- Housing for a sprung index pin on the turning flange of a sprue picker. It guides the pin, holds its spring and limits its lift.
- Datum: the flange's top face. The flange is 12 mm thick and has a through thread M14 x 1.5.
- A column wall stands 12 mm from the thread's axis. The 3 mm fillet weld at its foot stops 12 mm either side of the boss.
- The pin has a 6 mm stem and a 10 mm body. With the pin down the body's shoulder is 16.5 mm below the datum; it must stop after rising 5 mm.
- The spring is 8 mm outside, sits on that shoulder and must be 21 mm long with the pin down. Its force is 9 to 16 N.
- The pin's pull ring needs the space from 13 mm above the datum.
- It must come out for a new spring. 300 a year.

Everything but the collar's holes is round and on one axis, so it is turned from free-cutting bar; only those holes are drilled. The spring's force is at most 16 N, and strength decides nothing.

The threaded end reaches 11.5 mm below the datum. That is exactly where the pin's shoulder must stop, so the end face is the stop, and it stays 0.5 mm inside the flange.

From that end a 9 mm bore runs 16 mm deep. Its floor is 4.5 mm above the datum, 21 mm from the lowered shoulder, which sets the spring's length. Above it a 6.2 mm hole guides the stem.

A 20 mm collar seats on the flange and leaves 2 mm to the column wall. It is 11 mm high, so the pull ring has its space. An 11.7 mm neck under the collar lets the thread run out and the collar seat flat.

On a smooth, round collar a tool would have no hold to tighten the boss or to screw it out for a new spring. So the collar has four radial holes for a 4 mm bar, 90 degrees apart: 4.2 mm wide, 5 mm deep to the drill's point and centred 7.5 mm above the datum, drilled after turning. They stay above the spring's bore and leave 1.9 mm to the stem's hole, and the bar swings on the side away from the column.

CAD program (CadQuery, mm):

```python
"""Index boss."""

import cadquery as cq

INDEX_BOSS_STEPS, INDEX_BOSS_BORE = [(14, -11.5, -3, 1, 0), (11.7, -3, 0), (20, 0, 11, 1.5, 1)], (9, 16, 6.2)  # its foot is relieved for the column's weld
BAR_HOLE, BAR_Z = [(0, 1), (4.2, 1), (4.2, -3.8), (0, -5)], 7.5  # (diameter, z) from outside the collar to the drill's point; for a 4 mm bar


def half_section(points):
    """The sketch that a round piece is revolved from: (diameter, z) at each corner."""
    return cq.Workplane("XZ").polyline([(d / 2, z) for d, z in points]).close()


def step_corners(steps):
    """(diameter, z) along a shaft of steps (diameter, from, to, chamfer at from, chamfer at to)."""
    points = []
    for d, z0, z1, *leads in steps:
        first, last = leads or (0, 0)
        points += [(d - 2 * first, z0), (d, z0 + first), (d, z1 - last), (d - 2 * last, z1)]
    return list(dict.fromkeys(points))


def stepped(steps, bore=0):
    return half_section([(bore, steps[0][1]), *step_corners(steps), (bore, steps[-1][2])])


bore, depth, stem = INDEX_BOSS_BORE
foot = INDEX_BOSS_STEPS[0][1]
collar = INDEX_BOSS_STEPS[-1][0] / 2

boss = stepped(INDEX_BOSS_STEPS, stem).revolve(360, (0, 0, 0), (0, 1, 0))
boss = boss.cut(cq.Workplane("XY", origin=(0, 0, foot)).circle(bore / 2).extrude(depth))

bar_hole = (
    half_section(BAR_HOLE)
    .revolve(360, (0, 0, 0), (0, 1, 0))
    .rotate((0, 0, 0), (0, 1, 0), 90)
    .translate((collar, 0, BAR_Z))
)
for angle in (0, 90, 180, 270):
    boss = boss.cut(bar_hole.rotate((0, 0, 0), (0, 0, 1), angle))

result = boss
```
